Two of these carry a kettle's swinging handle, so 2,000 are needed a year. Heights are from the hob. The part sits on a ball-shaped copper belly, 100 mm in radius and centred 68 mm up, which ends in a crease at 113 mm. Two 4 mm rivets pointing at the ball's centre hold it, 9.5 mm either side of its middle and 98 mm up at its outer face. The handle turns on a level axis 144.5 mm up; its 3 mm strap rubs on the part's inner face, 91 mm from the kettle's middle. The pivot's 5 mm tail comes through and is peened outside. Each part takes 60 N upward and up to 15 N inward at the axis. Below, a spout's collar reaches 78 mm up.

The part is a bracket bent to suit the belly, loaded mostly along its length. Hard-rolled copper of 3 mm is cut by laser, pressed cold to the ball's 100 mm radius and then drilled, so the holes are not pulled out of place. It is never annealed, which keeps the yield near 250 MPa.

Just below the belly's crease it bends upright with a 12 mm radius to give the strap a flat face. The waist is 19 mm wide. The two forces bend it opposite ways; even added together they would give only about 540 N·mm on 28 mm³ there, or 19 MPa, which leaves plenty for knocks.

The foot spreads to 43 mm to share the load over thin wall, and ends at 85 mm, clear of the collar. The rivet holes are 4.2 mm and lie more than 1.5 diameters from the edge. The round head has a radius of 11.5 mm. Its 5.1 mm hole is countersunk to 7.5 mm outside, so the peened tail locks in it.

CAD program (FreeCAD, mm):

```python
"""Lug."""

from math import atan2, cos, pi, radians, sin, sqrt

import FreeCAD as App
import Part
from FreeCAD import Vector

STRAP = 3  # handle and lugs: hard-rolled copper, Cu-DHP R290 (yields at 250 MPa), never annealed
WALL = 1.2
BELLY_R, BELLY_Z = 100, 68
PIVOT_Z, LUG_X, LUG_BEND_R = 144.5, 91, 12
LUG_HEAD_R, LUG_TAPER = 11.5, 5
LUG_NECK_W, LUG_NECK_Z, LUG_NECK_FILLET = 18, 116, 25
LUG_FOOT_W, LUG_FOOT_Z, LUG_FOOT_FILLET = 48, 85, 4
RIVET_HOLE = 4.2
RIVET_Y, RIVET_Z = 9.5, 98
RIVET_GRIP = WALL + STRAP + 0.1  # the inner head bridges the hollow of the wall
PIVOT_HOLE = 5.1
PIVOT_SINK = 7.5

X_AXIS = Vector(1, 0, 0)
BELLY_CENTER = Vector(0, 0, BELLY_Z)


def polar(radius, angle, center=Vector(0, 0, 0)):
    return center + Vector(radius * cos(angle), radius * sin(angle), 0)


def rivet_spots():
    """On the outside of the lug, one at each rivet."""
    x = sqrt((BELLY_R + STRAP) ** 2 - RIVET_Y**2 - (RIVET_Z - BELLY_Z) ** 2)
    return [Vector(x, y, RIVET_Z) for y in (-RIVET_Y, RIVET_Y)]


def lug_section():
    """Section of the lug (x, distance from the x axis through the belly's centre): hollowed to the belly, then flat."""
    bend_x = LUG_X + LUG_BEND_R
    bend = Vector(bend_x, sqrt((BELLY_R + LUG_BEND_R) ** 2 - bend_x**2), 0)
    angle = atan2(bend.y, bend.x)
    top = PIVOT_Z - BELLY_Z + 2 * LUG_HEAD_R
    outer_r, outer_bend_r = BELLY_R + STRAP, LUG_BEND_R - STRAP

    inner_foot, outer_foot = Vector(BELLY_R, 0, 0), Vector(outer_r, 0, 0)
    inner_bend, outer_bend = polar(BELLY_R, angle), polar(outer_r, angle)
    inner_flat, outer_flat = Vector(LUG_X, bend.y, 0), Vector(LUG_X + STRAP, bend.y, 0)
    inner_top, outer_top = Vector(LUG_X, top, 0), Vector(LUG_X + STRAP, top, 0)
    edges = [
        Part.Arc(inner_foot, polar(BELLY_R, angle / 2), inner_bend).toShape(),
        Part.Arc(inner_bend, polar(LUG_BEND_R, pi + angle / 2, bend), inner_flat).toShape(),
        Part.LineSegment(inner_flat, inner_top).toShape(),
        Part.LineSegment(inner_top, outer_top).toShape(),
        Part.LineSegment(outer_top, outer_flat).toShape(),
        Part.Arc(outer_flat, polar(outer_bend_r, pi + angle / 2, bend), outer_bend).toShape(),
        Part.Arc(outer_bend, polar(outer_r, angle / 2), outer_foot).toShape(),
        Part.LineSegment(outer_foot, inner_foot).toShape(),
    ]
    return Part.Face(Part.Wire(edges)).translated(BELLY_CENTER)


def lug_outline():
    head_y = LUG_HEAD_R * cos(radians(LUG_TAPER))
    head_z = PIVOT_Z - LUG_HEAD_R * sin(radians(LUG_TAPER))
    right, left = Vector(0, head_y, head_z), Vector(0, -head_y, head_z)
    head = Part.Arc(right, Vector(0, 0, PIVOT_Z + LUG_HEAD_R), left).toShape()
    sides = Part.makePolygon([
        left,
        Vector(0, -LUG_NECK_W / 2, LUG_NECK_Z),
        Vector(0, -LUG_FOOT_W / 2, LUG_FOOT_Z),
        Vector(0, LUG_FOOT_W / 2, LUG_FOOT_Z),
        Vector(0, LUG_NECK_W / 2, LUG_NECK_Z),
        right,
    ])
    return Part.Face(Part.Wire([head] + sides.Edges))


def edges_along_x(shape, z):
    return [e for e in shape.Edges if e.BoundBox.XLength > 1 and abs(e.CenterOfMass.z - z) < 0.01]


blank = lug_outline().extrude(X_AXIS * (2 * BELLY_R))
blank = blank.makeFillet(LUG_NECK_FILLET, edges_along_x(blank, LUG_NECK_Z))
blank = blank.makeFillet(LUG_FOOT_FILLET, edges_along_x(blank, LUG_FOOT_Z))

lug = lug_section().revolve(BELLY_CENTER, X_AXIS, 180).common(blank)
for spot in rivet_spots():
    normal = (spot - BELLY_CENTER).normalize()
    lug = lug.cut(Part.makeCylinder(RIVET_HOLE / 2, 2 * RIVET_GRIP, spot - normal * RIVET_GRIP, normal))

pivot = Vector(LUG_X + STRAP, 0, PIVOT_Z)
lug = lug.cut(Part.makeCylinder(PIVOT_HOLE / 2, 2 * STRAP, pivot, -X_AXIS))
lug = lug.cut(Part.makeCone(PIVOT_SINK / 2, 0, PIVOT_SINK / 2, pivot, -X_AXIS))

result = lug
Part.show(result)
```
